120,000 a year, twelve to a motor: the former on which one tooth's coil is wound, 47 turns of 0.8 mm wire.

Radii are from the motor's axis, lengths from the core's middle. The tooth is 6 wide and 47.6 long. The wound former slides onto it from outside and stops on a shoe at radius 22; a yoke then closes at 33. Neighbouring teeth stand 30 degrees away. A folded 0.2 mm liner, 51.6 long, already insulates the wire from the iron inside the slots.

At the rear, two 1 mm pins must stand at radii 21.5 and 33.4, on the tooth's centre line, 3 mm deep in the former. They enter a circuit board whose face is at 32.9; the wire's ends are wrapped below it. In front, stay within 32.6 and between radii 21 and 33, as the yoke slides on over that end; behind the core, between 21 and 36, and from 26.8 on between 19.5 and 36.

The coil runs at about 92 C on a 200 V drive and is soldered and potted. The material must be flame-retardant.

Slot room decides the shape. Beside the tooth there are only about 3.1 mm at the inner end, and a 0.9 mm moulded wall would take over a quarter of that. The liner insulates there already, so the bobbin is an open frame: an inner cheek joins two end saddles, and no moulded wall stands between coil and tooth in the slots.

It is moulded in PBT-GF30 V0, which is stiff at 0.9 mm and flame-retardant. The mould parts through the tooth's middle, with slides for window and pin holes.

The window is 6.1 x 48.0 mm, so it slides over the tooth. The saddles reach 52.8 mm overall, just past the liner. The inner cheek is 11.5 wide, as neighbours meet at 11.8.

Posts 2.7 mm square hold the pins. They end at 32.0, which leaves 0.9 below the board for one wrap of wire. A pad under the outer post takes the gate and ties post to saddle.

The model, in CadQuery:

```python
"""Bobbin. An open frame: the inner cheek joins two saddles that carry the end turns, so no moulded wall stands between coil and tooth in the slots."""

import math
import cadquery as cq

SIDE = 80
SHEET = 0.35
SHEETS = 136
STACK_L = SHEET * SHEETS
TOOTH_W = 6
SHOE_R = 22
YOKE_R = 33
BOBBIN_WALL, BOBBIN_PLAY, BOBBIN_DRAFT = 0.9, 0.05, 0.6
BOBBIN_IN, BOBBIN_OUT = SHOE_R + BOBBIN_PLAY, YOKE_R - BOBBIN_PLAY
LINER_L = STACK_L + 4
TUBE_W, TUBE_L, BOBBIN_END_PLAY = TOOTH_W + 2 * BOBBIN_PLAY, LINER_L + 1.2, 0.2
CHEEK_IN_W, CHEEK_IN_L, CHEEK_L = 11.5, TUBE_L + 6, TUBE_L + 11.2
BOBBIN_WINDOW_L = STACK_L + 2 * BOBBIN_END_PLAY
POST_W, POST_FROM, POST_TO = 2.7, TUBE_L / 2 + 1, CHEEK_L / 2
PIN_RADII = (21.5, 33.4)
PIN_D = 1
PIN_DEPTH = 3
GATE_PAD_L = POST_FROM - BOBBIN_WINDOW_L / 2


def tan(degrees):
    return math.tan(math.radians(degrees))


def mirrored(half):
    """A closed outline from its right half."""
    return half + [(-x, y) for x, y in reversed(half) if x]


def rounded_hexagon(width, length, crown, radius, x, depth):
    """A bobbin's outline across its tooth, extruded outward from x; the crowned ends give it draft."""
    return (
        cq.Workplane("YZ", origin=(x, 0, 0))
        .polyline(mirrored([(0, -length / 2), (width / 2, crown - length / 2), (width / 2, length / 2 - crown), (0, length / 2)]))
        .close()
        .extrude(depth)
        .edges("|X")
        .edges("<Y or >Y")
        .fillet(radius)
    )


def bobbin_window():
    """The opening for the tooth, through the inner cheek."""
    return cq.Workplane("YZ", origin=(BOBBIN_IN, 0, 0)).rect(TUBE_W, BOBBIN_WINDOW_L).extrude(2 * BOBBIN_WALL)


def bobbin_cheek(x, width, length, radius):
    lean, back = width / 2 * tan(BOBBIN_DRAFT), x + BOBBIN_WALL
    return (
        cq.Workplane("XY")
        .polyline([(x, 0), (x + lean, -width / 2), (back - lean, -width / 2), (back, 0), (back - lean, width / 2), (x + lean, width / 2)])
        .close()
        .extrude(length / 2, both=True)
        .intersect(rounded_hexagon(width + 0.1, length, 0.1, radius, 0, SIDE))
    )


posts = cq.Workplane("XY", origin=(0, 0, POST_TO)).pushPoints([(r, 0) for r in PIN_RADII])
# The gate's pad ties the outer post to the saddle; its face, at radius 34.75, leaves 1.25 for the gate's stub within the limit of 36
gate_pad = cq.Workplane("XY", origin=(PIN_RADII[1], 0, POST_FROM)).rect(POST_W, POST_W).extrude(-GATE_PAD_L)

result = (
    bobbin_cheek(BOBBIN_OUT - BOBBIN_WALL, TUBE_W, CHEEK_L, 1)
    .union(rounded_hexagon(TUBE_W, TUBE_L, 0.1, 1, BOBBIN_IN + BOBBIN_WALL / 2, BOBBIN_OUT - BOBBIN_IN - BOBBIN_WALL))
    .cut(cq.Workplane("XY").box(SIDE, SIDE, BOBBIN_WINDOW_L))
    .union(bobbin_cheek(BOBBIN_IN, CHEEK_IN_W, CHEEK_IN_L, 3))
    .cut(bobbin_window())
    .union(posts.rect(POST_W, POST_W).extrude(POST_FROM - POST_TO, combine=False))
    .cut(posts.circle(PIN_D / 2).extrude(-PIN_DEPTH, combine=False))
    .union(gate_pad)
)
```
